- Job: the body of a ball nut, carrying thrust from balls to a carriage bracket. Datum: flange outer face and axis.
- Bracket: 28 mm bore, seat at 10 mm; six M5 screws on 38 mm at 45, 90, 135, 225, 270 and 315 degrees; flange 48 mm, flats 40 mm apart at 0 and 180.
- Balls: 3.175 mm on a 16.2 mm circle, lead 5 mm right hand, groove crossing 0 degrees at 14.25 mm; shaft 16 mm.
- Four ball deflectors, entering from the bore: 12.9 x 5.4 mm, round-ended, 60 degrees to the axis against the groove's slant, at 16.75, 23, 29.25 and 35.5 mm and 0, 90, 180 and 270 degrees.
- Wipers at both ends, 45 mm apart: spigots 21 x 3.8 mm, held by M2.5 x 3 screws at 2.5 mm/180 degrees and 42.5 mm/288 degrees.
- M6 grease port.
- 2 kN working, 10 kN shock.
- 20,000 a year.

Balls roll on the inside while screws and slots weaken the outside, so I want a hard skin on a tough core: 20MnCr5, turned, milled and case hardened, then lapped inside and ground on the barrel and seat.

The bore is 17 mm, 0.5 mm clear of the shaft all round. The deflector slots are 13 x 5.5 mm, which leaves 0.05 mm a side for adhesive. The last slot stops 0.9 mm short of the wiper recess. At the slots about 290 mm² of barrel remains, so 10 kN gives 34 MPa.

A relief 27.4 mm across and 1.2 mm wide lets the grinding wheel reach the flange seat. The grease port sits at 292.5 degrees, midway between two bolt holes, and its 2 mm passage opens at 5.5 mm, past the 4 mm recess. The flange's wiper screw lies under a 3 mm counterbore, so only the last 3.5 mm is tapped.

CAD program (build123d, mm):

```python
"""Nut."""

from math import acos, asin, cos, degrees, hypot, pi, radians, sin
from build123d import *

SHAFT_D, LEAD = 16, 5
BALL_D, PITCH_D, BORE_D = 3.175, 16.2, 17  # ball, circle of the balls' centres and the nut's bore
ARCH_R, CONTACT, AXIAL_PLAY = 1.7, 45, 0.02  # the contact angle holds with the play taken up
SHAFT_SIDE, NUT_SIDE = -1, 1
CREST_R = {SHAFT_SIDE: 0.7, NUT_SIDE: 0.2}
RUN_OUT = 0.02  # of the crest's rounding, beyond the land
PITCH_R = PITCH_D / 2
LAND_GAP = {SHAFT_SIDE: PITCH_R - SHAFT_D / 2, NUT_SIDE: BORE_D / 2 - PITCH_R}
ARCH_SHIFT_R = (ARCH_R - BALL_D / 2) * cos(radians(CONTACT))
ARCH_SHIFT_Z = (ARCH_R - BALL_D / 2) * sin(radians(CONTACT)) - AXIAL_PLAY / 4
SKEW = hypot(1, LEAD / (pi * PITCH_D))  # the arch lies square to the helix, so it is wider along the axis
APEX_ANGLE = degrees(asin(ARCH_SHIFT_Z / ARCH_R))
CREST_ANGLE = {side: degrees(acos((ARCH_SHIFT_R + LAND_GAP[side] - RUN_OUT + r) / (ARCH_R + r)))  # where the arch ends
               for side, r in CREST_R.items()}
CHAMFER = 0.5
NUT_L = 45
BARREL_D, BARREL_CHAMFER = 28, 1
FLANGE_D, FLANGE_T, FLATS = 48, 10, 40
RELIEF_D, RELIEF_W = 27.4, 1.2
EDGE_BREAK = 0.3  # at holes and recesses
BOLT_D, BOLT_CIRCLE = 5.5, 38  # for M5 screws
BOLT_ANGLES = [middle + step for middle in (90, 270) for step in (-45, 0, 45)]
RECESS_D, RECESS_L = 21, 4  # for the wipers
PORT_D, PORT_L, PORT_CORE_D, PORT_CORE_L = 6, 8, 5, 10  # M6 grease port
PORT_ANGLE, PORT_AT, PASSAGE_D = 292.5, 5.5, 2
SET_D = 2.5
SET_AT, SET_ANGLE, SET_CLEAR_D = 2.5, 180, 3  # the flange's screw lies under a counterbore
CIRCUITS = 4
SLOT_L, SLOT_W, SLOT_SLANT, FIRST_SLOT = 13, 5.5, 60, 16.75
SLOTS = [(360 / CIRCUITS * k, FIRST_SLOT + LEAD * k * (1 + 1 / CIRCUITS)) for k in range(CIRCUITS)]  # angle, z
GROOVE_AT = (FIRST_SLOT - LEAD / 2) % LEAD  # where the nut's groove crosses +x
RIM_T = 1
LIP_T = 0.6
LIP_AT = RIM_T - LIP_T / 2  # middle of the wiper's lip, outward from the nut's end face
FLANGE_PHASE, BARREL_PHASE = [(z - GROOVE_AT) % LEAD / LEAD * 360 for z in (-LIP_AT, NUT_L + LIP_AT)]
SOCKET_ANGLE = FLANGE_PHASE - SET_ANGLE
SET_SCREWS = [(SET_ANGLE, SET_AT), (BARREL_PHASE + SOCKET_ANGLE, NUT_L - SET_AT)]  # angle, z: each holds its wiper in phase


def radial(angle, z, radius):
    """A plane that faces outward at that angle, with its x along the axis."""
    out = Vector(cos(radians(angle)), sin(radians(angle)))
    return Plane(out * radius + (0, 0, z), x_dir=(0, 0, 1), z_dir=out)


def flank(side, angle, radius=ARCH_R):
    """(r, z) on the arch's upper flank, at an angle from the groove's bottom."""
    return PITCH_R + side * (radius * cos(radians(angle)) - ARCH_SHIFT_R), (radius * sin(radians(angle)) - ARCH_SHIFT_Z) * SKEW


def crest(side, angle):
    """(r, z) on the rounding above that flank, at an angle from the land."""
    r, z = flank(side, CREST_ANGLE[side], ARCH_R + CREST_R[side])
    return r - side * CREST_R[side] * cos(radians(angle)), z - CREST_R[side] * sin(radians(angle)) * SKEW


def groove_turn(side, inset=0):
    """One turn of the ball groove, moved toward the axis by inset."""
    shoulder, edge = flank(side, CREST_ANGLE[side]), crest(side, 0)
    with BuildPart() as turn:
        with BuildSketch(Plane.XZ.shift_origin((-inset, 0, 0))):
            with BuildLine():
                ThreePointArc(flank(side, APEX_ANGLE), flank(side, CONTACT), shoulder)
                ThreePointArc(shoulder, crest(side, CONTACT), edge)
                Polyline(edge, (PITCH_R, edge[1]), (PITCH_R, 0))
                mirror(about=Plane.XZ)
            make_face()
        sweep(path=Helix(LEAD, LEAD, PITCH_R, mode=Mode.PRIVATE), is_frenet=True)
    return turn.part


turn = groove_turn(NUT_SIDE)
with BuildPart() as nut:
    with BuildSketch(Plane.XZ) as outline:
        Rectangle(FLANGE_D / 2, FLANGE_T, align=Align.MIN)
        Rectangle(BARREL_D / 2, NUT_L, align=Align.MIN)
        chamfer(outline.vertices().group_by(Axis.X)[-1], CHAMFER)
        chamfer(outline.vertices().group_by(Axis.Y)[-1].sort_by(Axis.X)[-1], BARREL_CHAMFER)
        with Locations((RELIEF_D / 2, FLANGE_T)):
            Rectangle(BARREL_D, RELIEF_W, align=Align.MIN, mode=Mode.SUBTRACT)
        Rectangle(BORE_D / 2, NUT_L, align=Align.MIN, mode=Mode.SUBTRACT)
        with Locations((0, 0), (0, NUT_L - RECESS_L)):
            Rectangle(RECESS_D / 2, RECESS_L, align=Align.MIN, mode=Mode.SUBTRACT)
        chamfer([outline.vertices().group_by(Axis.Y)[end].sort_by(Axis.X)[0] for end in (0, -1)], EDGE_BREAK)
    revolve(axis=Axis.Z)
    with Locations([(0, 0, GROOVE_AT + LEAD * k) for k in range(-1, NUT_L // LEAD)]):
        add(turn, mode=Mode.SUBTRACT)
    Box(FLATS, 2 * FLANGE_D, 3 * NUT_L, mode=Mode.INTERSECT)
    with Locations([Rot(Z=angle) * Pos(BOLT_CIRCLE / 2, 0) * Rot(X=180) for angle in BOLT_ANGLES]):
        CounterSinkHole(BOLT_D / 2, BOLT_D / 2 + EDGE_BREAK, FLANGE_T, 90)
    with BuildSketch(*[radial(angle, z, 0) for angle, z in SLOTS]):
        SlotOverall(SLOT_L, SLOT_W, rotation=SLOT_SLANT)
    extrude(amount=BARREL_D, mode=Mode.SUBTRACT)
    with Locations(radial(PORT_ANGLE, PORT_AT, FLANGE_D / 2)):
        CounterBoreHole(PORT_CORE_D / 2, PORT_D / 2, PORT_L, PORT_CORE_L)
        Hole(PASSAGE_D / 2, FLANGE_D / 2)
    with Locations([radial(angle, z, FLATS / 2) for angle, z in SET_SCREWS]):
        CounterBoreHole(SET_D / 2, SET_CLEAR_D / 2, (FLATS - BARREL_D) / 2, FLATS / 2)

result = nut.part
```
